- A heart-shaped cam on the tail of a motor shaft is heavier on one side, by 1,400 g mm. This part has to cancel that.
- Axes: origin on the shaft, the cam's heavy side toward -y.
- Shaft: 16 mm, and it passes right through the part.
- Seat: the end of the cam's boss, 32 mm diameter, with two M4 threads 12 mm from the axis, at 30° and 150° from +x.
- Room: 14 mm along the shaft from that seat to a guard, screw heads included. Fixed parts stand 55 mm from the axis.
- Speed: up to 2,800 rpm, where the uncancelled weight would pull with 120 N.
- Dry, indoors; two screws must be enough to hold it.
- 300 a year.

The weight must act toward +y in a short axial space, so it is a flat fan, not a block. I cut it from 6.35 mm plate of 304, which is dense and needs no coating. With 4 mm screw heads it uses about 10 of the 14 mm.

The fan spans 150° at 36 mm radius. Its moment is 36³ / 3 × 2 sin 75° = 30,000 mm³ per millimetre of thickness. The hub below the shaft and the screw holes take back about 2,400. The remaining 27,600 × 6.35 × 0.0079 g/mm³ comes to 1,385 g mm, against the 1,400 asked. The radius leaves 19 mm to the fixed parts.

Round the shaft the plate keeps a 16 mm radius, the same as the boss it sits on. The bore is 16.1 mm, so the shaft centres it, and the two 4.5 mm holes only clamp. The profile is laser-cut; bore and holes are finished by drill and reamer.

CAD program (FreeCAD, mm):

```python
"""Counterweight. Its fan lies toward +y, opposite the cam's heavy side, and balances it."""

import math

import FreeCAD as App
import Part
from FreeCAD import Vector

TAIL_D = 16
CAM_HUB_D = 32
WEIGHT_R = 36
WEIGHT_T = 6.35
WEIGHT_ARC = 150
DISC_CIRCLE = 24


def polar(r, angle):
    a = math.radians(angle)
    return Vector(r * math.cos(a), r * math.sin(a), 0)


def holes(shape, d, points, z0, z1):
    return shape.cut([Part.makeCylinder(d / 2, z1 - z0, Vector(p.x, p.y, z0)) for p in points])


CLEARANCE = {3: 3.4, 4: 4.5, 5: 5.5, 6: 6.6, 8: 9}
WEIGHT_FIXES = [polar(DISC_CIRCLE / 2, a) for a in (30, 150)]

start, hub = 90 - WEIGHT_ARC / 2, CAM_HUB_D / 2
rim_start, rim_end = polar(WEIGHT_R, start), polar(WEIGHT_R, start + WEIGHT_ARC)
hub_start, hub_end = polar(hub, 220), polar(hub, 320)
fan = Part.Wire([
    Part.Arc(rim_start, polar(WEIGHT_R, 90), rim_end).toShape(),
    Part.LineSegment(rim_end, hub_start).toShape(),
    Part.Arc(hub_start, polar(hub, 270), hub_end).toShape(),
    Part.LineSegment(hub_end, rim_start).toShape(),
])
p = Part.Face(fan).extrude(Vector(0, 0, WEIGHT_T))

# the two upright edges at the ends of the rim
corners = [e for e in p.Edges if e.BoundBox.ZLength > WEIGHT_T / 2 and e.CenterOfMass.y > 0]
p = p.makeFillet(3, corners)

p = holes(p, TAIL_D + 0.1, [Vector(0, 0, 0)], 0, WEIGHT_T)
p = holes(p, CLEARANCE[4], WEIGHT_FIXES, 0, WEIGHT_T)

result = p
Part.show(result)
```
